The controller of a welding robot sits in an open sheet-metal body on the side of a cart. A removable cover must close its front, rear and outer side. Measure from the body's back wall, its floor, and the cover's front face. Floor and roof reach 172 mm out and run from 4 to 376 mm; the body is 364 mm high. Lips along their outer edges take four 4.2 mm tapping screws, at 60 and 320 mm from the front, 13 mm from bottom and top.

In the outer side the cover carries a mains switch and a network socket, both M20, at 340 mm from the front and 311 and 251 mm up. An M5 earth bolt goes through the rear, 100 mm out and 130 mm up. About 300 W passes through the controller, and its waste heat must leave without a fan. Welding goes on in front of the cart. 200 a year.

Three sides in one piece need just two bends, so the cover is a U of 1.5 mm steel sheet, laser-cut, folded and powder-coated. It is 380 mm long, 364 mm high and 173.5 mm deep. Its outer side lies on the body's lips. Front and rear pass the ends of floor and roof with 2.5 mm to spare, so the cover slips on even when the folds are slightly off.

Heat leaves by draught: twelve slots low and twelve high, 270 mm apart, each 50 × 4 mm. Together they open about 4700 mm². They are all in the rear face, away from the arc, because spatter and grinding sparks fly at the front.

The screw holes are 4.5 mm for 4.2 mm screws. Switch and socket sit in 20.4 mm holes. The earth bolt has its own 5.5 mm hole, and the coat is masked there, since a painted cover is not earthed by its screws.

CAD program (FreeCAD, mm):

```python
"""Cabinet cover, placed as on the cart, whose front face has its middle at x = y = 0, with z = 0 on the ground.
The body's back wall lies at x = -216, and outward is -x; the cover's front face lies at y = 100, and the underside of the body's floor at z = 664."""

import FreeCAD as App
import Part
from FreeCAD import Vector

CLEAR = {2: 2.4, 2.5: 2.9, 3: 3.4, 4: 4.5, 5: 5.5, 6: 6.6, 8: 9, 10: 11}
CART_W = 424
SHEET = 2
CABINET_W = 172
CABINET_Y = (100, 480)
CABINET_Z = (664, 1028)
CABINET_T = 1.5
CABINET_SPACER = 6
GLAND_HOLE = 20.4

CABINET_WALL = -CART_W / 2 + SHEET - CABINET_SPACER
CABINET_SIDE = CABINET_WALL - CABINET_W
COVER_SCREWS = [Vector(CABINET_SIDE - CABINET_T, y, z)
                for y in (CABINET_Y[0] + 60, CABINET_Y[1] - 60)
                for z in (CABINET_Z[0] + 13, CABINET_Z[1] - 13)]
SWITCH_AT, NETWORK_AT = [Vector(CABINET_SIDE - CABINET_T, CABINET_Y[1] - 40, z) for z in (975, 915)]
EARTH_STUD = Vector(CABINET_WALL - 100, CABINET_Y[1], CABINET_Z[0] + 130)  # the lead leaves along x


def rounded_block(inset, radius):
    """Block from the back wall to inset within the cover's outside, with its two outward upright edges rounded."""
    x = CABINET_SIDE - CABINET_T + inset
    front, rear = CABINET_Y[0] + inset, CABINET_Y[1] - inset
    block = Part.makeBox(CABINET_WALL - x, rear - front, CABINET_Z[1] - CABINET_Z[0], Vector(x, front, CABINET_Z[0]))
    edges = [e for e in block.Edges if abs(e.BoundBox.XMax - x) < 0.01 and e.BoundBox.ZLength > 1
             and e.BoundBox.YLength < 0.01]
    return block.makeFillet(radius, edges)


def upright_slot(x, y, z, length, width, depth):
    """Slot with its middle at x, y, z, upright, that goes depth along -y."""
    r = width / 2
    h = length / 2 - r
    a, b = Vector(x - r, y, z - h), Vector(x - r, y, z + h)
    c, d = Vector(x + r, y, z + h), Vector(x + r, y, z - h)
    wire = Part.Wire([
        Part.LineSegment(a, b).toShape(),
        Part.Arc(b, Vector(x, y, z + h + r), c).toShape(),
        Part.LineSegment(c, d).toShape(),
        Part.Arc(d, Vector(x, y, z - h - r), a).toShape(),
    ])
    return Part.Face(wire).extrude(Vector(0, -depth, 0))


def make_cabinet_cover():
    rear = CABINET_Y[1]
    # inside radius of 1.25 t in each bend
    cover = rounded_block(0, 2.25 * CABINET_T).cut(rounded_block(CABINET_T, 1.25 * CABINET_T))

    cuts = [Part.makeCylinder(CLEAR[4] / 2, 5, p, Vector(1, 0, 0)) for p in COVER_SCREWS]
    cuts.append(Part.makeCylinder(CLEAR[5] / 2, 3, EARTH_STUD, Vector(0, -1, 0)))
    cuts += [Part.makeCylinder(GLAND_HOLE / 2, 3, p, Vector(1, 0, 0)) for p in (SWITCH_AT, NETWORK_AT)]

    # vents, low and high
    middle_x, middle_z = CABINET_WALL - CABINET_W / 2, sum(CABINET_Z) / 2
    for k in range(12):
        for dz in (-135, 135):
            cuts.append(upright_slot(middle_x + 10 * (k - 5.5), rear, middle_z + dz, 50, 4, CABINET_T))
    return cover.cut(cuts)


result = make_cabinet_cover()
Part.show(result)
```
